- Joins an exercise bike's brake unit to its welded frame. One sits on the base rail (flat top, 80 mm wide). The other closes the foot of the handlebar's post, an oval tube of 80 x 40 mm that leans 20° and is cut off level with the underside of the top rail. Its rear end reaches about 20 mm under that rail (30 mm wide).
- The unit has two upright side plates with inner faces 50.4 mm apart. Each plate is held at each channel by two M6 bolts, 96 mm apart and 12.5 mm from the rail's surface.
- The bolts come from outside. Nobody can reach behind them.
- Between the plates turns a wheel 250 mm across and 36 mm wide. Its axis is 145 mm from the rail's surface and up to 30 mm off the middle of the bolt pair.
- When a rider stands on a pedal, the belt loads each bolt on its side with about 0.8 kN along the rail. The plates also brace the handlebar's post.
- Indoors. 40,000 a year.

The piece needs two parallel walls with captive threads and a flat back to weld to the rail or the post's foot. A U of 3.04 mm S235 gives all three from one blank in a progressive die.

It is 50.2 mm wide. Powder coat adds about 0.07 mm a side, so the plates slide over with a little play. The wheel dips between the flanges, with 4 mm free on each side.

The flanges are 24 mm high. Their 8 mm holes take the collars of M6 weld nuts, since no spanner gets inside. At 12.5 mm from the back, a nut just clears the inner bend and stays about 2 mm short of the wheel's rim. The holes are drilled through both flanges after forming, because bending would shift punched ones out of line.

The length of 120 mm leaves 12 mm beyond each hole's centre. The web also has a 14 mm hole in its middle. On the upper channel it opens into the post's foot, which would otherwise be shut at the bottom and hold liquid from the wash before coating.

The part in FreeCAD (millimetres):

```python
"""Brake channel."""

import FreeCAD as App
import Part
from FreeCAD import Vector

SHEET = 3.04
NUT_SEAT = {6: 8, 8: 10.5}
BRAKE_CHANNEL = (50.2, 24, 120)
CHANNEL_HOLES = (-48, 48)
CHANNEL_HOLE_Z = 12.5
TOL = 1e-5


def trough(length, width, height, z, radius):
    """A box along x, standing on z, its two long bottom edges rounded."""
    box = Part.makeBox(length, width, height, Vector(-length / 2, -width / 2, z))
    edges = [
        e for e in box.Edges
        if abs(e.CenterOfMass.x) < TOL and e.CenterOfMass.z < z + TOL
    ]
    return box.makeFillet(radius, edges)


def channel(width, height, length, t):
    """A U along x, its web on z = 0, bent at a radius of one thickness."""
    inside = trough(length, width - 2 * t, height - t, t, t)
    shape = trough(length, width, height, 0, 2 * t).cut(inside)
    # top corners of both walls
    corners = [
        e for e in shape.Edges
        if e.CenterOfMass.z > height - TOL
        and abs(e.CenterOfMass.x) > length / 2 - TOL
    ]
    return shape.makeFillet(t, corners)


body = channel(*BRAKE_CHANNEL, SHEET)

web_hole = Part.makeCylinder(14 / 2, SHEET + 2, Vector(0, 0, -1))
channel_holes = [
    Part.makeCylinder(
        NUT_SEAT[6] / 2,
        BRAKE_CHANNEL[0] + 2,
        Vector(x, -BRAKE_CHANNEL[0] / 2 - 1, CHANNEL_HOLE_Z),
        Vector(0, 1, 0),
    )
    for x in CHANNEL_HOLES
]

result = body.cut([web_hole] + channel_holes)
Part.show(result)
```
